A robot's flat radar panel needs a core that keeps two antennas at an even distance from a metal reflector and lets 3 to 5 GHz waves pass. The core lies in a rim with an opening of 440 x 500 mm and 12 mm depth, between the reflector behind and a 1 mm plastic cover in front. From the panel's middle, the antennas (180 x 300 x 0.8 mm) are centred 110 mm to each side and 90 down, about 11 mm ahead of the reflector. Two 2.5 mm coaxial lines come through the reflector 25 mm to each side and 208 up, in grommets 13 mm across that stand 1 mm proud of its front, and end on the antennas at 110 sideways and 45 up. Eight nuts, up to 8.7 mm across and 2 high, stand on the reflector 42 mm sideways at 74 and 182 up, and 60 sideways at 48 and 244. Make 25 a year; every gram hangs on a long arm.

The core has to be stiff, light and nearly invisible to radar. Rigid PMI foam of 50 kg/m³ does that: the whole sheet weighs about 0.13 kg, and bonded between its two skins it stiffens the panel. Loose spacers would leave the thin antennas free to sag.

The outline is laser cut at 439 x 499 mm, half a millimetre clear of the rim all round. It is 12 mm thick, to fill the rim. Two beds of 188 x 308 mm are then routed 0.8 mm deep in the front face. Each antenna lies flush in its bed with 4 mm to spare on every side, and 11.2 mm of foam behind it sets the distance to the reflector.

Two slots, at least 12 mm wide and 16 round the grommets, lead the coaxial lines from the reflector's holes to the antennas, with a knee 30 mm before the end so that each line arrives straight. A 12 mm hole clears each nut. The two at 182 up fall within the slots, where the lines pass in front of the nuts, and the two at 244 up break through the top edge by half a millimetre.

The part in build123d (millimetres):

```python
"""Panel foam. The panel's core, bonded to reflector and front cover.

Drawn from the panel's middle as seen from behind, with y up: the front face lies on z = 0, the reflector's side on z = 12.
"""

import math
from types import SimpleNamespace as Sizes
from build123d import *

PANEL_BOLTS = [(u * 60, z) for u in (-1, 1) for z in (-90, 106)]
PANEL_W, PANEL_H, PANEL_R, PANEL_TOP = 460, 520, 20, 122
PANEL_Z = PANEL_TOP - PANEL_H / 2
RIM_T = 12
RIM_W = 10
ANTENNA, ANTENNA_AT, FEED_Z, FEED_X, FEED_RUN = (180, 300, 0.8), (110, -90), 70, 25, 30
RADAR = Sizes(size=(96, 120, 24), at=(0, -10), bolts=[(u * 42, v * 54) for u in (-1, 1) for v in (-1, 1)])


def wrapped(circles):
    """The face inside a line drawn tight, anticlockwise, round circles (x, y, r); a negative r is a hollow, 0 a corner."""
    runs = []
    for (x0, y0, r0), (x1, y1, r1) in zip(circles, circles[1:] + circles[:1]):
        span = Vector(x1 - x0, y1 - y0)
        along = span.normalized().rotate(Axis.Z, math.degrees(math.asin((r1 - r0) / -span.length)))
        out = Vector(along.Y, -along.X)
        runs.append((Vector(x0, y0) + out * r0, Vector(x1, y1) + out * r1, along))
    edges = []
    for (start, end, along), (following, _, _) in zip(runs, runs[1:] + runs[:1]):
        edges.append(Edge.make_line(start, end))
        if (following - end).length > 1e-6:
            edges.append(Edge.make_tangent_arc(end, along, following))
    return Face(Wire(edges))


def module_bolts(*modules):
    return [(m.at[0] + u, m.at[1] + v) for m in modules for u, v in m.bolts]


FEEDS = [(u * FEED_X, FEED_Z - PANEL_Z) for u in (-1, 1)]
PANEL_MOUNT_BOLTS = [(x, z - PANEL_Z) for x, z in PANEL_BOLTS]
RADAR_BOLTS = [(x, z - PANEL_Z) for x, z in module_bolts(RADAR)]
ANTENNA_FEED = (0, ANTENNA[1] / 2 - 15)
ANTENNAS = [(u * ANTENNA_AT[0], ANTENNA_AT[1]) for u in (-1, 1)]
ANTENNA_PADS = [(x, y + ANTENNA_FEED[1]) for x, y in ANTENNAS]


def antenna_beds():
    with BuildSketch() as beds:
        with Locations(*ANTENNAS):
            RectangleRounded(ANTENNA[0] + 8, ANTENNA[1] + 8, 12)
    return beds.faces()


with BuildPart() as foam:
    with BuildSketch():
        RectangleRounded(PANEL_W - 2 * RIM_W - 1, PANEL_H - 2 * RIM_W - 1, PANEL_R - RIM_W)
        with Locations(*RADAR_BOLTS, *PANEL_MOUNT_BOLTS):
            Circle(6, mode=Mode.SUBTRACT)
        for start, end in zip(FEEDS, ANTENNA_PADS):  # ways for the coaxial lines
            knee = end[0], end[1] + FEED_RUN, 6
            add([wrapped([(*start, 8), knee]), wrapped([knee, (*end, 7)])], mode=Mode.SUBTRACT)
    extrude(amount=RIM_T)
    with BuildSketch():
        add(antenna_beds())
    extrude(amount=ANTENNA[2], mode=Mode.SUBTRACT)

result = foam.part
```
